The outer half of a prosthetic finger hinges on a 3 mm steel pin in a fork 10.4 mm wide, at the end of a first segment 17 mm wide. With the hinge as datum, a 2 mm thick strut with a 5.2 mm eye pulls on a 2 mm pin that lies 10 mm toward the palm and 6.5 mm toward the tip, and so bends the piece from 15° to 97°; a 50 N push at the end, 42 mm out, makes the strut pull with up to 320 N. The palm side carries a bonded rubber pad 1.6 mm thick, the joint must run without oiling, and the year's need is 800.

The strut's pull settles the inner end and the look of a finger settles the rest. A rounded solid body with a tongue, a slot and a pad seat would need a mould with side cores. I print it in PA12 and ream the holes in a jig.

A 10 mm tongue fills the fork with 0.2 mm on each side. Nylon alone would wear on the steel pin, so the 4.5 mm hinge hole takes two pressed-in dry bushes. A 2.6 mm slot lets the strut pull in the middle, so the tip isn't twisted. The strut's pin sits in nylon on both sides of it: 320 N over 7.4 x 2 mm is about 22 MPa, which PA12 bears. Its hole is 0.03 mm under size to grip the pin.

Beyond the joint the body is 16 mm wide, a little less than the segment, and tapers to a round end. The palm side is set back by 1.6 mm, so the rubber lies flush.

CAD program (CadQuery, mm):

```python
"""Fingertip."""

import math
import cadquery as cq

PIN_D = 2
NYLON_PRESS = 0.03
BUSH_D = 4.5
STRUT_END = (10, 6.5)
STRUT_SLOT = 2.6
TONGUE_W = 10
TIP_ROWS = [(2, -8, 8, -6.5, 5.5, 3, 3, -1), (12, -8, 8, -8.5, 6, 2.8, 2.6, -1), (20, -7.5, 7.5, -8, 6.5, 2.5, 2.4, -0.5), (28, -7.5, 7.5, -5.5, 7, 2.4, 2.4, 0.5), (42, -6.5, 6.5, -4, 6, 2.3, 2.3, 1)]
TIP_END = 7
TIP_ROOT = [(-12, 0), (-12, 6.5), (-1.5, 6.5), (8, 13), (12, 13), (12, 0)]
PAD_SIDE, PAD_T = [(12, 14), (-3.5, 15), (-1, 46), (12, 46)], 1.6
X = cq.Vector(1, 0, 0)


def across(corners, width):
    """Extrudes an outline to both sides of its plane."""
    return cq.Workplane("XY", origin=(0, 0, -width / 2)).polyline(corners).close().extrude(width)


def pin_hole(d, spot):
    return cq.Workplane("XY", origin=(0, 0, -30)).center(*spot).circle(d / 2).extrude(60)


def section(y, z0, z1, x0, x1, above, below, mid):
    """The outline of a sculpted body at one row; a fullness of 2 is an ellipse, 6 is nearly square."""
    z, half, edges = (z0 + z1) / 2, (z1 - z0) / 2, []
    for high, power in ((x1 - mid, above), (x0 - mid, below)):
        turns = [k * math.pi / 200 for k in range(201)]
        fine = [(mid + high * round(math.sin(t), 9) ** (2 / power), y, z + half * math.copysign(abs(math.cos(t)) ** (2 / power), math.cos(t))) for t in turns]
        run = [0]
        for a, b in zip(fine, fine[1:]):
            run.append(run[-1] + math.dist(a, b))
        spots = [(sum(r <= s for r in run) - 1, s) for s in [run[-1] * k / 14 for k in range(1, 14)]]
        inner = [cq.Vector(fine[i]) + (cq.Vector(fine[i + 1]) - cq.Vector(fine[i])) * ((s - run[i]) / (run[i + 1] - run[i])) for i, s in spots]
        ways = [X * math.copysign(run[-1] / 14, side * high) for side in (1, -1)]
        edges.append(cq.Edge.makeSpline([cq.Vector(fine[0]), *inner, cq.Vector(fine[-1])], tangents=ways, parameters=list(range(15)), scale=False))
    return cq.Wire.assembleEdges(edges)


def rounded(row, depth, dome):
    """Rows that close an end over that depth, as a dome or flat with a round edge."""
    y, z0, z1, x0, x1, above, below, mid = row
    z, out = (z0 + z1) / 2, []
    for f in (0.12, 0.2, 0.3, 0.4, 0.5, 0.6, 0.7, 0.8, 0.87, 0.93, 0.97, 0.99, 1):
        share, edge = (f, 0) if dome else (1, abs(depth) * (1 - f))
        out.append((y + depth * (1 - math.sqrt(1 - f * f)), z + (z0 - z) * share + edge, z + (z1 - z) * share - edge, mid + (x0 - mid) * share + edge, mid + (x1 - mid) * share - edge, above, below, mid))
    return out


def even(rows, count=26):
    """Rows at even steps, on curves that pass through the given ones and never overshoot them."""
    steps = [math.hypot(b[0] - a[0], max(abs(v - u) for u, v in zip(a[1:5], b[1:5]))) for a, b in zip(rows, rows[1:])]
    rates = [[(v - u) / h for u, v in zip(a, b)] for a, b, h in zip(rows, rows[1:], steps)]
    slopes = [rates[0], *([2 * p * q / (p + q) if p * q > 0 else 0 for p, q in zip(a, b)] for a, b in zip(rates, rates[1:])), rates[-1]]
    out = []
    for i in range(count):
        s, k = i * sum(steps) / (count - 1), 0
        while k < len(steps) - 1 and s > steps[k]:
            s, k = s - steps[k], k + 1
        t, h = s / steps[k], steps[k]
        out.append([(1 + 2 * t) * (1 - t) ** 2 * a + t * (1 - t) ** 2 * h * p + t * t * (3 - 2 * t) * b + t * t * (t - 1) * h * q for a, b, p, q in zip(rows[k], rows[k + 1], slopes[k], slopes[k + 1])])
    return out


def sculpted(rows, wall=0.0, start=0.0, end=0.0, dome=True):
    """A smooth solid along y, closed over the depths start and end. With a wall: the room inside, which runs past an open end."""
    near = [(rows[max(k - 1, 0)], rows[min(k + 1, len(rows) - 1)]) for k in range(len(rows))]
    rows = [(r[0], *(r[i] + wall * math.hypot(1, (b[i] - a[i]) / (b[0] - a[0])) * (1 if i % 2 else -1) for i in range(1, 5)), *r[5:]) for r, (a, b) in zip(rows, near)]
    for side, depth in ((1, start), (-1, end)):
        first, *rest = rows[::side]
        first = (first[0] + side * (wall if depth else -bool(wall)), *first[1:])
        rows = ((rounded(first, side * max(depth - wall, 1), dome) if depth else [first]) + rest)[::side]
    return cq.Solid.makeLoft([section(*r) for r in even(rows)])


def tip_body(wall=0.0):
    return cq.Workplane(obj=sculpted(TIP_ROWS, wall, end=TIP_END))


x, y = STRUT_END
pad = across(PAD_SIDE, 30).edges("|Z and <X").fillet(5).cut(tip_body(PAD_T))
tongue = (
    across([(-5.4, -5.4), (3, -5.4), (x + 5.5, y + 3), (-5.4, y + 3)], TONGUE_W)
    .edges("|Z and >X").fillet(3)
    .edges("|Z and <Y").fillet(5.35)
)
strut_slot = across([(-2.5, -8), (-2.5, 3), (1.5, y + 3.4), (16, y + 3.4), (16, -8)], STRUT_SLOT)

result = (
    tip_body()
    .cut(pad)
    .cut(across(TIP_ROOT, 30))
    .union(tongue)
    .cut(strut_slot)
    .cut(pin_hole(BUSH_D, (0, 0)))
    .cut(pin_hole(PIN_D - NYLON_PRESS, STRUT_END))
)
```
